Two neodymium blocks have to be screwed under a steel yoke, and they snatch at each other and at the steel. I want a piece that steers each block onto its holes and keeps the two apart for good. It is used in a welding carriage, 300 a year, with grinding dust and a warm plate below.

Take the yoke's underside as datum, with the origin midway between the blocks. Each block is 30 along x, 60 across and 15 thick; they sit at x = -20 and x = 20. The yoke covers x = -42.5 to 37 and is 62 wide. It has tapped M3 holes at x = -39, 20 each side of the centreline. Side walls stand 33 off the centreline, and the end walls are at x = -48.5 and 41.5. Nothing may reach below the blocks' faces. The piece must not carry flux.

It must be non-magnetic, and it has two close pockets and thin walls, at 300 a year. Sintered PA12 gives that without a mould.

The pockets are 30.6 x 60.6, so each block has 0.3 of play all round and its countersunk holes meet the yoke's threads. A 0.5 chamfer at the lower mouths leads the blocks in. Between the pockets stands a web 9.4 wide, which takes the blocks' pull toward each other.

The frame is 6 thick. That guides a block before it lands, and leaves 9 of its 15 mm free to hold. The side walls are 2 thick, which brings the frame to 32.3 from the centreline, 0.7 clear of the bay. At the end with the threads, a band 7.2 wide takes two M3 screws; their heads stay well above the magnets' faces. The other end has none: it bears only its own weight, and the blocks keep it from shifting sideways.

CAD program (build123d, mm):

```python
"""Magnet frame. Guides each block to its holes and keeps the two apart; the yoke lies on z = 0.

The point midway between the blocks is at x = -19 here, so every x is 19 less than in the brief.
"""

from build123d import *

BOTH = (-1, 1)
CLEAR = {2.5: 2.9, 3: 3.4, 4: 4.5, 5: 5.5, 6: 6.6, 8: 8.5, 10: 10.5}
lead_in = 0.5
magnet_size = (30, 60, 15)
MAGNET_X = (-39, 1)
yoke_x = (-61.5, 18)
frame_t, frame_wall, frame_play, FRAME_SCREWS = 6, 2, 0.3, [(-58, s * 20) for s in BOTH]

pocket = [size + 2 * frame_play for size in magnet_size[:2]]
with BuildPart() as frame:
    with BuildSketch():
        with Locations((yoke_x[0], 0)):
            RectangleRounded(MAGNET_X[1] + pocket[0] / 2 + frame_wall - yoke_x[0], pocket[1] + 2 * frame_wall, frame_wall, align=(Align.MIN, Align.CENTER))
        with Locations(*[(x, 0) for x in MAGNET_X]):
            Rectangle(*pocket, mode=Mode.SUBTRACT)
    extrude(amount=-frame_t)
    chamfer(frame.faces().sort_by(Axis.Z)[0].inner_wires().edges(), lead_in)
    with Locations(*FRAME_SCREWS):
        Hole(CLEAR[3] / 2)

result = frame.part
```
